A motor beside a robot's forearm axis turns a hollow reducer through one pair of gears, and we need the larger gear, 200 a year. Take the end face of the reducer's input flange as datum. The flange is Ø115.97, with eight M6 threads on Ø100. The pinion has 24 teeth of module 2.5, runs on 100 mm centres, and its teeth lie 3 to 23 mm beyond the datum. A 70 × 90 × 10 mm ball bearing steadies the gear's free end from 29 mm on. A Ø50 cable sleeve, which turns slowly with the forearm, passes through the middle. The gear runs at up to 1,500 rpm in grease, and the motor peaks at 43 N m. We can hob and harden teeth but not grind them.

Centres of 100 mm at module 2.5 leave 80 teeth for the pair, so this gear has 56. The peak tooth force is 43 / 0.030 = 1,430 N. Over 20 mm of contact that is roughly 75 MPa at the tooth root, so wear decides, and case-hardened 16MnCr5 suits it. The teeth are hobbed and left as hardened, cut 0.1 mm thin so that distortion doesn't bind them. The seats are ground.

A recess 2 mm deep centres the gear on the flange, and eight M6 screws hold it with their heads sunk 12 mm. The teeth are 25 mm wide, covering the pinion and running back over the flange's rim. Beyond them a Ø76 hub gives the bearing a shoulder, and the Ø70 seat is 0.02 mm over size, to be pressed on at the bench. The Ø56 bore leaves 3 mm round the sleeve.

The model, in CadQuery:

```python
"""Forearm wheel. z runs from the reducer's output face toward the bearing; the brief's datum, the end face of the input flange, lies at z = 112."""

import math
import cadquery as cq

PRESS = 0.02                # of the bearing ring that is fitted first, on the bench
CLEAR = {3: 3.4, 4: 4.5, 5: 5.5, 6: 6.6, 8: 9, 10: 11, 12: 13.5, 16: 17.5, 20: 22}
COUNTERBORE = {5: 9.5, 6: 11, 8: 14.5, 10: 17.5, 12: 20, 16: 26}
MODULE, BACKLASH = 2.5, 0.1      # the flanks stay as hobbed and hardened, where a gear grinder would finish them
WHEEL_4_TEETH = 56
INPUT_FLANGE = 10
INPUT_4 = (116, 102, (6, 100, 8))
BEARING_4 = (70, 90, 10)
REDUCER_4_X = 487
BEARING_4_X = 336


def level(z):
    return cq.Workplane("XY", origin=(0, 0, z))


def polar(r, angle):
    return r * math.cos(math.radians(angle)), r * math.sin(math.radians(angle))


def teeth(plane, count):
    """Involute teeth of 20 degrees, one of them on the plane's x."""
    pitch_r = MODULE * count / 2
    base_r, tip_r, root_r = pitch_r * math.cos(math.radians(20)), pitch_r + MODULE, pitch_r - 1.25 * MODULE
    unrolled = lambda r: math.tan(math.acos(base_r / r)) - math.acos(base_r / r)
    half = lambda r: math.degrees((math.pi * MODULE / 2 - BACKLASH) / 2 / pitch_r + unrolled(pitch_r) - unrolled(r))
    middle_r = (2 * root_r + tip_r) / 3
    plane = plane.moveTo(*polar(root_r, -half(root_r)))
    for k in range(count):
        here, following = 360 * k / count, 360 * (k + 1) / count
        plane = (
            plane
            .threePointArc(polar(middle_r, here - half(middle_r)), polar(tip_r, here - half(tip_r)))
            .lineTo(*polar(tip_r, here + half(tip_r)))
            .threePointArc(polar(middle_r, here + half(middle_r)), polar(root_r, here + half(root_r)))
            .lineTo(*polar(root_r, following - half(root_r)))
        )
    return plane.close()


WHEEL_4_TEETH_AT = (110, 135)
TIP = lambda count: MODULE * (count + 2)
WHEEL_4_SEAT = REDUCER_4_X - BEARING_4_X - BEARING_4[2]

first, last = WHEEL_4_TEETH_AT
end = WHEEL_4_SEAT + BEARING_4[2]
floor = INPUT_4[1] + INPUT_FLANGE
edge = 0.5
tip_r, shoulder_r, seat_r = TIP(WHEEL_4_TEETH) / 2, 76 / 2, (BEARING_4[0] + PRESS) / 2
recess_r, bore_r = INPUT_4[0] / 2, 56 / 2

# (r, z) along the outside and back along the inside, with each outer corner chamfered
section = [
    (tip_r - edge, first), (tip_r, first + edge), (tip_r, last - edge), (tip_r - edge, last),
    (shoulder_r, last), (shoulder_r, WHEEL_4_SEAT - edge), (shoulder_r - edge, WHEEL_4_SEAT),
    (seat_r, WHEEL_4_SEAT), (seat_r, end - edge), (seat_r - edge, end),
    (bore_r + edge, end), (bore_r, end - edge), (bore_r, floor + edge), (bore_r + edge, floor),
    (recess_r, floor), (recess_r, first + edge), (recess_r + edge, first),
]
blank = cq.Workplane("XZ").polyline(section).close().revolve(360, (0, 0, 0), (0, 1, 0))

gaps = teeth(level(first).circle(MODULE * (WHEEL_4_TEETH + 6) / 2), WHEEL_4_TEETH).extrude(last - first)

screw, circle, count = INPUT_4[2]
result = (
    blank.cut(gaps)
    .copyWorkplane(level(last))
    .polarArray(circle / 2, 0, 360, count)
    .cboreHole(CLEAR[screw], COUNTERBORE[screw], 12)
)
```
